In an outrunner motor for a drone, 42 magnets need a ring around them that closes their magnetic circuit and ties them to the aluminium rotor bell. Heights are from the magnets' lower ends. The magnets are 15 mm high and 6.4 mm wide, lie on a circle 104.0 mm across their outer faces, and work at about 1.05 T. The bell has a spigot of 104.19 mm diameter from height 12 to 17.5, where a shoulder 108.8 mm across ends it. Up to height 15 the spigot is slotted into fingers, which space the magnets and take their torque. A fixed rim lies 1.5 mm below the magnets. The joint must still grip at -30 °C while it carries 8.7 N m at up to 4,236 rpm, in an open motor that is hosed down. Mass counts, since it flies; 1,500 rings a year.

Flux needs iron, so the ring is S355 steel, turned and bored from tube in one chucking. Nickel plating protects it from the wet.

Each side of a magnet sends half its flux round the ring: 3.2 mm at 1.05 T into a 1.7 mm wall gives about 2 T. That is past the knee and close to saturation, and I accept it because a thicker wall would add mass. The outside is therefore 107.5 mm.

The bore is 104.10 mm, 0.09 mm under the spigot, and the ring is shrunk on with retaining compound. Aluminium shrinks more than steel in the cold: 11 × 10⁻⁶ × 50 K × 104 mm takes away 0.06 mm, so 0.03 mm of grip remains at -30 °C. That is too little to trust to friction alone, but the compound holds even without the fingers' help: 8.7 N m is 167 N at the bore, or under 0.3 N/mm² on the 2.2 mm of whole spigot between slots and chamfer, and such compounds bear over 10 N/mm². The same bore leaves 0.05 mm behind the magnets for adhesive. The ring is 17.5 mm high and seats on the bell's shoulder, with a 0.3 mm chamfer inside its upper end to start it on the spigot.

CAD program (build123d, mm):

```python
"""Rotor yoke. The magnets' lower ends, height 0 in the brief, lie at z = 67.5."""

from build123d import *

YOKE_D, YOKE_BORE, YOKE_Z, YOKE_TOP = 107.5, 104.1, 67.5, 85


def shape(points, radius=0, plane=Plane.XY):
    """A face through points, with its corners rounded; its normal is the plane's."""
    area = sum(a[0] * b[1] - a[1] * b[0] for a, b in zip(points, [*points[1:], points[0]]))
    with BuildSketch(plane) as sketch:
        Polygon(*(points if area > 0 else points[::-1]), align=None)
        if radius:
            fillet(sketch.vertices(), radius)
    return sketch.sketch


def turned(profile):
    """A solid of revolution about z, from (radius, z) corners."""
    with BuildPart() as solid:
        revolve(shape(profile, plane=Plane.XZ), Axis.Z)
    return solid.part


def yoke_profile():
    inner, outer = YOKE_BORE / 2, YOKE_D / 2
    return [(inner, YOKE_Z), (outer - 0.3, YOKE_Z), (outer, YOKE_Z + 0.3), (outer, YOKE_TOP), (inner + 0.3, YOKE_TOP), (inner, YOKE_TOP - 0.3)]


with BuildPart() as yoke:
    add(turned(yoke_profile()))

result = yoke.part
```
